This piece joins six swinging buckets to the drive of a 4,200 rpm centrifuge rotor. Sizes in mm; heights from the drive cone's top face.
- Cone: 30° included, 24 at the top, 36 below. Two 6×40 grooved pins at −14 end 10 from the axis.
- A 38 clamp post with M12 stem seats at +28.
- Six 33.97 pins lie square to the radius at 167, height −6, midway between buckets. Each pulls outward with 97 kN, and sideways with 12.4 kN beside an empty bucket.
- A 10 shoulder screw enters each pin from outside, 35° below the radius; its 16×7 head starts 25 from the pin's axis.
- Buckets 130 wide pivot at 158; level, their 106 mouths reach in to 114.
- Bowl: 2 thick, 50 hole, six M6 screws on 66, seat at −75.
- Steam at 121 °C; 20,000 runs; 400 a year.

Six pulls of 97 kN balance best straight across a hub, so the piece is a star of six arms. It is forged in 7075-T6, aged, then turned, bored and milled. Forging saves most of a 37 kg disc, and its thin arms quench through.

The bucket mouths leave room for arms 18 mm wide at the neck. At 68 mm deep, the pins alone give 97,000 / 1,230 = 79 MPa there. Side thrust bends the arms, so they widen to 22 mm at the hub and meet in 28 mm radii.

Each end spreads into a wedge with 1 mm of room to the bucket. Its 34 mm bore gives the pin a sliding fit, with 17 mm of metal above and below and 14 mm outside. The screw's 10.1 mm hole opens into a 17 mm recess, whose floor stays 0.3 mm clear of its head. Arm edges are rounded to 4 mm against fatigue. A 49.8 mm spigot centres the bowl.

CAD program (FreeCAD, mm):

```python
"""Yoke, upright about the z axis. The drive cone's top face lies at z = 122."""

import FreeCAD as App
import Part
from FreeCAD import Vector
from math import cos, radians, sin, tan

PLACES = 6
PITCH = 360 / PLACES
HALF = radians(PITCH / 2)  # between a bucket and the arm beside it
PIVOT_Z = 116
SHEET = 2
HUB_Z = 47
BOWL_HOLE = 50
YOKE_TOP, ARM_W, ARM_R, ROOT_R = 150, 18, 198, 50
ARM_TAPER = radians(1.5)  # each side, from the neck to the hub: a part load bends the arms sideways
ARM_Z = 2 * PIVOT_Z - YOKE_TOP  # underside of the arms
CHEEK = 66  # from a bucket's middle to the faces of the wedges
NECK_ROUND, TIP_ROUND, EDGE_ROUND = 25, 7, 4
HUB_D, HUB_ROUND, SPIGOT_D = 84, 3, BOWL_HOLE - 0.2
SOCKET_D, CONE_D, CONE_ANGLE, CONE_Z, SOCKET_Z = 36, 24, 30, 122, 126  # seat for the centrifuge's drive cone, greased so that it lets go
STEM_HOLE = 12.5
DOWEL_D, DOWEL_L = 6, 40  # grooved pins ISO 8745, for which the yoke has plain holes
DRIVE_R, DRIVE_Z = ROOT_R - DOWEL_L, 108  # two of them, driven flush with the hub, lie in the drive cone's four grooves
SCREW_D = 6
SCREW_PCD = 66
SCREW_TAP = 16
SCREW_DRILL = 20
BREAK = 0.5
PIN_HOLE = 34
PIN_R = 167
PIN_L = 86
LOCK_L = 16
LOCK_SLANT = 35  # below the pull, between the peaks of stress at the eye's crown and at its side
LOCK_FLOOR = 9
LOCK_HOLE, LOCK_SINK_D, LOCK_SINK_L, LOCK_SINK_Z = 10.1, 17, 24, LOCK_FLOOR + LOCK_L - 0.3  # in the yoke, which the head just clears
LOCK = Vector(cos(radians(LOCK_SLANT)), 0, -sin(radians(LOCK_SLANT)))
Z = Vector(0, 0, 1)


def rounded(corners):
    """Face within the corners, each a point and the radius of its round."""
    rounds = []
    for i, (point, radius) in enumerate(corners):
        back = (corners[i - 1][0] - point).normalize()
        ahead = (corners[(i + 1) % len(corners)][0] - point).normalize()
        half = back.getAngle(ahead) / 2
        reach = radius / tan(half)
        middle = point + (back + ahead).normalize() * (radius / sin(half) - radius)
        rounds.append((point + back * reach, middle, point + ahead * reach, radius))
    edges = []
    for i, (start, middle, end, radius) in enumerate(rounds):
        edges.append(Part.makeLine(rounds[i - 1][2], start))
        if radius:
            edges.append(Part.Arc(start, middle, end).toShape())
    return Part.Face(Part.Wire(edges))


def arm_corners(grow=0):
    """Root, neck and tip corner of an arm that lies along x, grown all round by grow: x, y and the radius of each."""
    lean, cheek, end = tan(ARM_TAPER), CHEEK - grow, ARM_R + grow
    wide = ARM_W / 2 + lean * (CHEEK + ARM_W / 2 * cos(HALF)) / sin(HALF) + grow / cos(ARM_TAPER)  # of its side, run on to the axis
    root, neck = [(wide + off / cos(HALF)) / (tan(HALF) + lean) for off in (0, cheek)]
    root_round = (ROOT_R + grow - root / cos(HALF)) / (1 / sin(HALF + ARM_TAPER) - 1)
    return [(root, wide - lean * root, root_round), (neck, wide - lean * neck, NECK_ROUND - grow),
            (end, (end * sin(HALF) - cheek) / cos(HALF), TIP_ROUND + grow)]


def yoke_outline(grow=0):
    """Six arms with wedge ends; a bucket's place lies on +x."""
    side = arm_corners(grow)
    half = [(x, -y, r) for x, y, r in side] + side[:0:-1]
    return rounded([(App.Rotation(Z, (k + 0.5) * PITCH).multVec(Vector(x, y, 0)), r)
                    for k in range(PLACES) for x, y, r in half])


def socket_line():
    """Radius and height of the drive socket's corners, from its mouth upward."""
    cone = (SOCKET_D - CONE_D) / 2 / tan(radians(CONE_ANGLE / 2))
    return [(SOCKET_D / 2 + 2, HUB_Z - SHEET), (SOCKET_D / 2, HUB_Z - SHEET + 2), (SOCKET_D / 2, CONE_Z - cone),
            (CONE_D / 2, CONE_Z), (CONE_D / 2, SOCKET_Z), (STEM_HOLE / 2, SOCKET_Z), (STEM_HOLE / 2, YOKE_TOP)]


def around(shape, count, start=0):
    """Copies of the shape, evenly spaced about the z axis from the angle start."""
    return [shape.rotated(Vector(0, 0, 0), Z, start + k * 360 / count) for k in range(count)]


outline = yoke_outline().translated(Vector(0, 0, ARM_Z))
yoke = outline.extrude(Vector(0, 0, YOKE_TOP - ARM_Z))
yoke = yoke.makeFillet(EDGE_ROUND, [e for e in yoke.Edges if e.BoundBox.ZLength < 1])

# hub, with a spigot that centres the bowl
hub = rounded([(Vector(x, 0, z), r) for x, z, r in (
    (0, HUB_Z - SHEET, 0), (SPIGOT_D / 2, HUB_Z - SHEET, 0), (SPIGOT_D / 2, HUB_Z, 0), (HUB_D / 2, HUB_Z, 0),
    (HUB_D / 2, ARM_Z, HUB_ROUND), (HUB_D / 2 + HUB_ROUND + BREAK, ARM_Z, 0), (0, PIVOT_Z, 0))])
yoke = yoke.fuse(hub.revolve(Vector(0, 0, 0), Z, 360)).removeSplitter()

socket = [Vector(0, r, z) for r, z in [(0, YOKE_TOP), (0, HUB_Z - SHEET)] + socket_line()]
socket = Part.Face(Part.makePolygon(socket + socket[:1]))
yoke = yoke.cut(socket.revolve(Vector(0, 0, 0), Z, 360))

pivot = Vector(PIN_R, 0, PIVOT_Z)
pin = Part.makeCylinder(PIN_HOLE / 2, PIN_L, pivot - Vector(0, PIN_L / 2, 0), Vector(0, 1, 0))
yoke = yoke.cut(around(pin, PLACES, PITCH / 2))
lock = Part.makeCylinder(LOCK_HOLE / 2, LOCK_SINK_Z, pivot, LOCK)
yoke = yoke.cut(around(lock, PLACES, PITCH / 2))
sink = Part.makeCylinder(LOCK_SINK_D / 2, LOCK_SINK_L, pivot + LOCK * LOCK_SINK_Z, LOCK)
yoke = yoke.cut(around(sink, PLACES, PITCH / 2))

dowel = Part.makeCylinder(DOWEL_D / 2, ROOT_R, Vector(DRIVE_R, 0, DRIVE_Z), Vector(1, 0, 0))
yoke = yoke.cut(around(dowel, 2))

screw = Vector(SCREW_PCD / 2, 0, HUB_Z)  # M6 for the bowl
yoke = yoke.cut(around(Part.makeCylinder(SCREW_D / 2, SCREW_TAP, screw), PLACES, PITCH / 2))
yoke = yoke.cut(around(Part.makeCylinder((SCREW_D - 1) / 2, SCREW_DRILL, screw), PLACES, PITCH / 2))

result = yoke
Part.show(result)
```
